A drill's gearbox has an oil pump on its floor, driven by the spindle motor above it, and this shaft joins the two. Heights are from a 4.1 mm cross hole in the pump's 12 mm shaft, which ends 10 mm higher; the pump's case lies 15 mm below. At 133 mm a 6 mm pin crosses the 28 mm bore of the motor's pinion. That bore opens at 125 mm, and the motor's shaft fills it from 150.

Torque is 1.3 N m at 1440 rpm. The two axes may be 1 mm apart. The motor is lowered on last, with the joint out of sight, so the pin has to find its own way in. It runs in oil spray. Make 120 a year.

With axes up to 1 mm apart a rigid joint would load the pump's bearings, so the shaft floats at both ends. Its lower bore is 12.2 mm on the 12 mm pump shaft, and its head is 27.8 mm in the 28 mm bore. A play of 0.2 mm over 21 mm of engagement would let it lean 1.3 mm in the 133 mm between the pins. In the plane of the lower pin, that pin's play of 0.1 mm in the 12 mm long cross hole stops it sooner, at 1.1 mm, which is still enough.

A pressed 4 mm pin drives the pump. At the top a slot 6.1 mm wide takes the pinion's pin, at right angles to the lower one, so the shaft can tilt both ways like a universal joint. The slot opens upwards in a 45° V, 24 mm wide at its mouth. As the motor comes down, its pin slides along the V and turns the shaft into line. Only if it lands almost square across the crests must the shaft be nudged.

The torque is tiny, so C45 turned from bar needs no hardening. Between the ends 22 mm gives the lower pin its full length.

CAD program (FreeCAD, mm):

```python
"""Pump shaft. The pump's cross hole, from which the brief gives heights, is at z = 325."""

import math
import FreeCAD as App
import Part
from FreeCAD import Vector

SNUG = 0.012
FLOOR_Z = (205, 230)
INPUT_Z = 480
PUMP_FLOAT = 0.2
PUMP_PIN_Z = -22


def pump_slot():
    pin, half = INPUT_Z + PUMP_PIN_Z, 3 + PUMP_FLOAT / 4
    radius = 3
    bottom, top = pin - 4, pin + 12
    flat = half - radius
    bend = radius * math.sqrt(0.5)

    def at(x, z):
        return Vector(x, -14, z)

    right = Part.Arc(at(flat, bottom), at(flat + bend, bottom + radius - bend), at(half, bottom + radius))
    left = Part.Arc(at(-half, bottom + radius), at(-flat - bend, bottom + radius - bend), at(-flat, bottom))
    sides = Part.makePolygon([
        at(half, bottom + radius),
        at(half, pin + 3),
        at(half + 9, top),
        at(-half - 9, top),
        at(-half, pin + 3),
        at(-half, bottom + radius),
    ])
    floor = Part.LineSegment(at(-flat, bottom), at(flat, bottom))
    wire = Part.Wire([right.toShape(), *sides.Edges, left.toShape(), floor.toShape()])
    return Part.Face(wire).extrude(Vector(0, 28, 0))


pin = INPUT_Z + PUMP_PIN_Z
start, end = FLOOR_Z[1] + 84, pin + 12
small, large = 22 / 2, (28 - PUMP_FLOAT) / 2
lead = 1.5

profile = Part.makePolygon([Vector(r, 0, z) for r, z in [
    (0, start),
    (small - lead, start),
    (small, start + lead),
    (small, pin - 7),
    (large, pin - 7),
    (large, end - lead),
    (large - lead, end),
    (0, end),
    (0, start),
]])
shaft = Part.Face(profile).revolve(Vector(0, 0, 0), Vector(0, 0, 1), 360)

bore = Part.makeCylinder((12 + PUMP_FLOAT) / 2, 23, Vector(0, 0, start))
cross_hole = Part.makeCylinder((4 - SNUG) / 2, 24, Vector(-12, 0, FLOOR_Z[1] + 95), Vector(1, 0, 0))
shaft = shaft.cut(bore).cut(cross_hole).cut(pump_slot())

result = shaft.removeSplitter()
Part.show(result)
```
